Design the fixed charging contact that a rail robot drives under. A sprung post with a flat 12 mm tip arrives along the contact's length from either end, and when parked it must be pushed down 4 mm from its free height, against a spring of 6 to 13 N. The contact passes 6 A at 29.4 V, and the robot may park 20 mm off the mark either way. Two insulating supports, each 10 mm thick along the track, hold it from above by M4 screws, 20 mm to each side of its middle; their undersides lie 15 mm above the working face. The supply lead ends in an M4 ring terminal, 8.5 mm across. The air is damp and dusty. 400 a year.

Parking error sets the length. A flat of 60 mm leaves 24 mm each way before the edge of a 12 mm tip reaches a ramp, against the 20 mm asked.

Each end rises 8 mm at 15 degrees. The free tip stands 4 mm above the working face, so it meets the ramp halfway up with 4 mm to spare. At 13 N the slope costs the robot only about 3.5 N a contact, plus friction. The whole bar comes to 120 × 10 × 15 mm.

It is milled from brass, which conducts, cuts and taps well, and is nickel plated against the damp. All three M4 threads enter from the top and stop after 11 mm, so the contact face stays unbroken. Two take the supports. The third, 34 mm from the middle, puts the lead's terminal directly on the metal; its ring clears the nearer support by almost 5 mm.

The model, in CadQuery:

```python
"""Dock shoe. Contact for a post, with a ramp at each end."""

import math
import cadquery as cq

DOCK_PITCH = 40
SHOE_L, SHOE_W, SHOE_H, SHOE_RISE, SHOE_RAMP = 120, 10, 15, 8, 15  # the flat between the ramps is 60 long
SHOE_TERMINAL = 34

half = [(SHOE_L / 2 - SHOE_RISE / math.tan(math.radians(SHOE_RAMP)), 0), (SHOE_L / 2, SHOE_RISE), (SHOE_L / 2, SHOE_H)]
shoe = (
    cq.Workplane("XY")
    .polyline(half + [(-x, y) for x, y in half[::-1]])
    .close()
    .extrude(SHOE_W / 2, both=True)
)
holes = (
    cq.Workplane("XZ", origin=(0, SHOE_H, 0))
    .pushPoints([(x, 0) for x in (-DOCK_PITCH / 2, DOCK_PITCH / 2, SHOE_TERMINAL)])
    .circle(4 / 2)
    .extrude(11)
)  # M4

result = shoe.cut(holes)
```
